The free end of a roller screw needs steadying inside the rod that travels along it. Design the small guide for that end.

Measure from the shoulder where the screw's 15.3 mm thread stops. Ahead of it is a plain pin, 7.96 mm across and 10 mm long, with a groove for a 6 mm E-clip starting at 8 mm. Round it is a reamed steel bore of 17 mm that slides past at up to 292 mm/s and does not turn. The screw turns at up to 3,500 rpm. The bore has one butt joint that crosses the guide in each stroke.

The bore is closed ahead of the screw, so air has to get past the guide as the rod moves. Grease is present. Side load is only the screw's own whip. 400 a year.

The guide rubs on steel inside and out, so I make it of phosphor bronze, turned from bar.

It floats on the pin and can turn or stand still. If it stands still, the pin runs in its 8 mm bore at π × 8 × 3,500 / 60 = 1.5 m/s. On the outside the speed would be twice that. The length is 7.9 mm, which leaves 0.1 mm of end play under the clip.

The outside is 16.9 mm, 0.05 mm a side in the bore. Chamfers of 0.6 mm carry it over the butt joint.

Three flutes let the air by. Together they open about 10 mm², so at full rod speed air passes at some 227 / 10 × 0.29 = 6.6 m/s, with little pressure. They are drilled as 3 mm holes in the bar, and open when the outside is turned.

The model, in CadQuery:

```python
"""Tip guide."""

import cadquery as cq

LINER_BORE = 17
GUIDE_L = 8
TIP_D = 8
GUIDE_VENT_W, GUIDE_VENT_R, GUIDE_VENTS = 3, 8.5, 3  # flutes that let the air pass

guide = (
    cq.Workplane("XY")
    .circle((LINER_BORE - 0.1) / 2)
    .circle(TIP_D / 2)
    .extrude(GUIDE_L - 0.1)
)
guide = guide.faces("|Z").edges(cq.selectors.RadiusNthSelector(-1)).chamfer(0.6)
guide = guide.faces("|Z").edges(cq.selectors.RadiusNthSelector(0)).chamfer(0.3)

vents = (
    cq.Workplane("XY")
    .polarArray(GUIDE_VENT_R, 0, 360, GUIDE_VENTS)
    .circle(GUIDE_VENT_W / 2)
    .extrude(GUIDE_L)
)

result = guide.cut(vents)
```
